Keep coolant splashes (IP54) out of a robot joint where its cap meets the housing. The housing's end face has a recess 0.7 mm deep and Ø93 outside, open on its inner side to a Ø81 bore, whose edge there has a 0.3 mm chamfer. The cap lies flat on the face, with a Ø80.8 lip reaching into that bore. Four M2.5 screws pass through the recess on an 86 mm circle, at 45° and every 90° from there. They are small and bite in aluminium, so the seal must close under a light force. The cap comes off now and then for service, and the same seal should go back. Expect 0 to 45 °C. We need 300 a year.

Small screws in aluminium rule out a stiff rubber sheet, which would need a high force over so wide a ring. Closed-cell foam closes under little force, does not soak up water, and recovers when the cap is lifted. EPDM would be the wrong rubber for it here: most coolants carry mineral oil, which swells and softens EPDM. So the sheet is soft closed-cell nitrile foam, which stands oil and closes under a light force too.

The sheet is 1 mm thick. Shut into the 0.7 mm recess it is squeezed by 30 %, and the cap then rests on metal, so nobody can crush the seal by overtightening.

The ring is Ø92.6 outside, 0.2 mm clear of the recess all round, and Ø81 inside, flush with the bore, where the cap's lip keeps it from creeping inward.

Four Ø2.9 holes pass the screws. They leave about 1 mm of foam on the inside and 1.8 mm on the outside, the side most splashes come from. Coolant that creeps under a screw's head meets only the inner 1 mm, and the bore's chamfer leaves just 0.75 mm of that fully squeezed. So each head gets a smear of non-hardening sealant when the cap is fitted. A water jet cuts the ring straight from sheet, so 300 a year need no die. A laser will not do: nitrile foam is commonly blended with PVC, which gives off hydrogen chloride when it burns.

The model, in build123d:

```python
"""Medium gasket."""

import math
from types import SimpleNamespace
from build123d import *

CLEAR = {2: 2.4, 2.5: 2.9, 3: 3.4, 4: 4.5, 5: 5.5, 6: 6.6, 8: 9}
MEDIUM_RING = SimpleNamespace(name="Small", d=82, depth=10, inset=5.5, count=16, screw=3, length=10, wall=4, bore=6.2, rim=6, pin=4, pin_length=10, pin_angle=56.25)
CAP_SCREW = 2.5  # each head gets a smear of non-hardening sealant when the cap is fitted; not drawn
CAP_SCREW_INSET = 4.5
GASKET = 1  # soft closed-cell nitrile foam, squeezed 30 %; not to be cut by laser
GASKET_LIP = 1
RIM_WIDTH = 7
OUTPUT_SEAL_WALL = 3
GEAR_FACE = 1
GEAR_LIP = 2
FRONT_WEB = 3
SEAL_LIP = 1
PILOT_LENGTH = 7
REAR_WEB = 4.5
REAR_PILOT = 2
REAR_SINK = 3
REAR_PLAY = 0.5
STATOR_SHOULDER = 1.5
RUN_GAP = 0.5
SHAFT = 25
JOURNAL = 24
CLIP_GROOVE = 1.3
CLIP_LAND = 1.7
TUBE_HEAD = (19, 1.5)
SHAFT_SEAL = (32, SHAFT, 4)
LARGE_BEARING = SimpleNamespace(name="Large", code=6805, bore=SHAFT, d=37, width=7)
OUTPUT_RING = 5.5
OUTPUT_RING_Z = 11.5
RING_STOP = 0.5
WASHER_D = 32
FRICTION = 0.3
SHAFT_END = OUTPUT_RING_Z - 1
BRAKE_R = 25


def module(**sizes):
    """The sizes of one joint module, with the stack from the output to the cap worked out."""
    s = SimpleNamespace(**sizes)
    s.seam = s.port_z + s.top - s.cap  # where the cap sits
    s.rim = s.d - 2 * RIM_WIDTH
    s.cap_circle = s.d - 2 * CAP_SCREW_INSET
    s.collar = s.skirt - 2 * OUTPUT_SEAL_WALL
    s.dish = GEAR_FACE - s.web
    s.mouth = s.dish - TUBE_HEAD[1]  # of the cable tube
    s.gear_end = GEAR_FACE + s.gear_length
    s.cam_start = s.gear_end - s.teeth
    s.shaft_start = s.cam_start - CLIP_GROOVE - CLIP_LAND
    s.front_pilot = s.gear_flange[0] - 2 * GEAR_LIP
    s.front_seat = s.gear_end + FRONT_WEB
    s.pilot = s.front_seat - PILOT_LENGTH
    s.front_bearing = s.gear_end + SHAFT_SEAL[2] + SEAL_LIP
    s.stack_start = s.front_bearing + s.bearing.width + RUN_GAP
    s.stack_end = s.stack_start + s.stack
    s.stator_stop = s.stator - 2 * STATOR_SHOULDER
    s.rear_seat = s.stack_end + s.coil + 1 + REAR_PILOT
    s.deck = s.rear_seat + REAR_WEB
    s.rear_bearing = s.deck - REAR_SINK - s.bearing.width
    s.plate_d = s.rim - REAR_PLAY
    s.lead_r = (s.rotor + s.stator) / 4 + 0.5
    s.shaft_end = s.deck + SHAFT_END
    s.tube_end = s.deck + OUTPUT_RING_Z + OUTPUT_RING - RING_STOP
    # N of the wave washer, on two faces; the pin's side load makes the disc's bore rub too
    s.clutch = 5 * round(1000 * s.brake * (1 - FRICTION * JOURNAL / 2 / BRAKE_R) / (FRICTION * (WASHER_D + JOURNAL) / 2) / 5)
    return s


MEDIUM = module(name="Medium", d=95, port_z=56, port=63, band=10, top=56, cap=6.5, cap_screws=4, ring=MEDIUM_RING, hoop=False,
                skirt=88, web=4, gear_size=20, gear_length=34, gear_flange=(86, 8), gear_screws=(74, 10, 3, 45), bolt_holes=(4.2, 4.8), race=70, race_width=15, gear_floor=4.5,
                output_screws=(62, 12, 3, 10), cup=51, teeth=8, o_ring=55, bearing=LARGE_BEARING,
                stator=65, rotor=42, stack=14, coil=5, watts=250, rated=59, peak=107, brake=0.7, grams=(200, 255, 45, 220, 60, 225, 82))


def polar(radius, angle, z=0.0):
    return Vector(radius * math.cos(math.radians(angle)), radius * math.sin(math.radians(angle)), z)


def bolt_circle(d, count, z, start=0.0, down=True):
    """Mouths of axial holes; the z of each points out of the work."""
    return [Pos(polar(d / 2, start + k * 360 / count, z)) * Rot(0 if down else 180, 0, 0) for k in range(count)]


def cap_mouths(s, z):
    return bolt_circle(s.cap_circle, s.cap_screws, z, 180 / s.cap_screws)


s = MEDIUM

with BuildPart() as piece:
    with BuildSketch():
        Circle(s.d / 2 - GASKET_LIP - 0.2)
        Circle(s.rim / 2, mode=Mode.SUBTRACT)
        with Locations(*cap_mouths(s, 0)):
            Circle(CLEAR[CAP_SCREW] / 2, mode=Mode.SUBTRACT)
    extrude(amount=GASKET)

result = piece.part
```
